This is the lower suspension arm at the front of a 1.86 kg radio-controlled buggy. Sizes run from the inner hinge axis outward, and rearward from the middle of the inner lug.

- Inner hinge: a 3 mm steel pin through a fixed lug 20 mm long. The pin has room for 38 mm of arm and lug.
- Outer hinge: a parallel pin 88 mm out, through the wheel carrier's lug, 14 mm long and centred. This pin has room for 29 mm.
- Shock: its lower eye turns on a flanged bush with a 3.1 mm bore, 40 mm out. The bush fills the space from 2.7 to 8.1 mm rearward, and an M3 screw holds it.
- The arm swings 20° up and 14° down.
- A landing puts 85 N on the outer pin, held by 205 N along the shock.
- Sand, water, stones.
- 40,000 a year, two per car; one part for both sides is preferred.

Bending is worst at the shock: 85 N × 48 mm = 4,080 N mm. Two edge rails, each about 3.6 mm wide and 7 mm deep, have a section modulus of 56 mm³ where the shock's screw passes through one of them, so they see 73 MPa before the ribs help. Damp PA6-GF30 stands about 110 MPa, and injection moulding suits the open frame.

Thin diagonal ribs, 2.4 mm wide, tie the rails together. Both sides of the frame have draft from the middle plane, where the mould parts. The arm is the same above and below that plane, so turning it over makes the other side's arm.

The shock's bush sits between two cheeks, 5.4 mm apart. The screw passes through the rear cheek and forms its thread in a 2.5 mm pilot in the front one, so it's held at both ends instead of hanging from one. Slides form the 3.1 mm hinge holes. The gaps for the lugs leave 0.2 mm on each side.

The model, in CadQuery:

```python
"""Front arm. The shock stands between two cheeks."""

from math import atan2, degrees, hypot, radians, tan
import cadquery as cq

PILOT = 2.5
CLEAR = 3.2
SIDES = (1, -1)
ARM_L = 88
ARM_T = 7
ARM_IN = 19
ARM_OUT = 14.5
LUG_IN = 10
LUG_OUT = 7
PLAY = 0.2
BUSH_FLANGE = 0.8
EYE_T = 4.2
BUSH_L, EYE_ROOM = EYE_T + 2 * PLAY + BUSH_FLANGE, EYE_T / 2 + PLAY
EYE = (40, 5)
CHEEK = 17.5
DRAFT = 3


def peg(x, a, b, d):
    """A round along y from a to b."""
    return cq.Workplane("XZ", origin=(x, b, 0)).circle(d / 2).extrude(b - a)


def bar(a, b, width, amount):
    """Extrudes a round-ended bar from a to b."""
    dx, dy = b[0] - a[0], b[1] - a[1]
    return (
        cq.Workplane("XY")
        .center((a[0] + b[0]) / 2, (a[1] + b[1]) / 2)
        .slot2D(hypot(dx, dy) + width, width, degrees(atan2(dy, dx)))
        .extrude(amount, both=True)
    )


def edge(u):
    return ARM_IN + (ARM_OUT - ARM_IN) * u / ARM_L - 3.8


(x, y), half, ends = EYE, ARM_T / 2, ((0, ARM_IN, LUG_IN), (ARM_L, ARM_OUT, LUG_OUT))
inner, outer, seat, root = 9.5, ARM_L - 11, y - EYE_ROOM, y - 15

arm = (
    cq.Workplane("XY")
    .polyline([(2, -ARM_IN), (ARM_L - 2, -ARM_OUT), (ARM_L - 2, ARM_OUT), (2, ARM_IN)])
    .close()
    .extrude(half, taper=DRAFT)
    .mirror("XY", union=True)
)

# The window is narrowest at mid-height and opens toward both faces
window = (
    cq.Workplane("XY", origin=(0, 0, -half))
    .polyline([(inner, -edge(inner)), (outer, -edge(outer)), (outer, edge(outer)), (inner, edge(inner))])
    .close()
    .offset2D(half * tan(radians(DRAFT)), "intersection")
    .extrude(half, taper=DRAFT)
    .mirror("XY", union=True)
)
arm = arm.cut(window)

for a, b in (
    ((inner, edge(inner)), (x - 7, -edge(x) - 1)),
    ((x, -edge(x) - 1), (x, root)),
    ((x + 1, -edge(x) - 1), (outer + 1, edge(outer))),
):
    arm = arm.union(bar(a, b, 2.4, half - 1))

for u, reach, _ in ends:
    arm = arm.union(peg(u, -reach, reach, ARM_T + 0.2))
arm = arm.union(peg(x, root, seat, ARM_T + 0.2))
arm = arm.union(peg(x, seat + BUSH_L, CHEEK, ARM_T + 0.2))
arm = arm.cut(peg(x, y, CHEEK, CLEAR))

for u, reach, lug in ends:
    arm = arm.cut(cq.Workplane("XY", origin=(u, 0, 0)).box(13, 2 * (lug + PLAY), 2 * ARM_T))
    arm = arm.cut(peg(u, -reach, reach, 3.1))
arm = arm.cut(peg(x, y - 13.5, y, PILOT))

# Four holes core out the thick corners beside the hinges; no screws go in them
screws = (
    cq.Workplane("XY")
    .pushPoints([(u, s * v) for u, v in ((6.2, 14.6), (ARM_L - 6.8, 11)) for s in SIDES])
    .circle(3.2 / 2)
    .extrude(half, both=True)
)
result = arm.cut(screws)
```
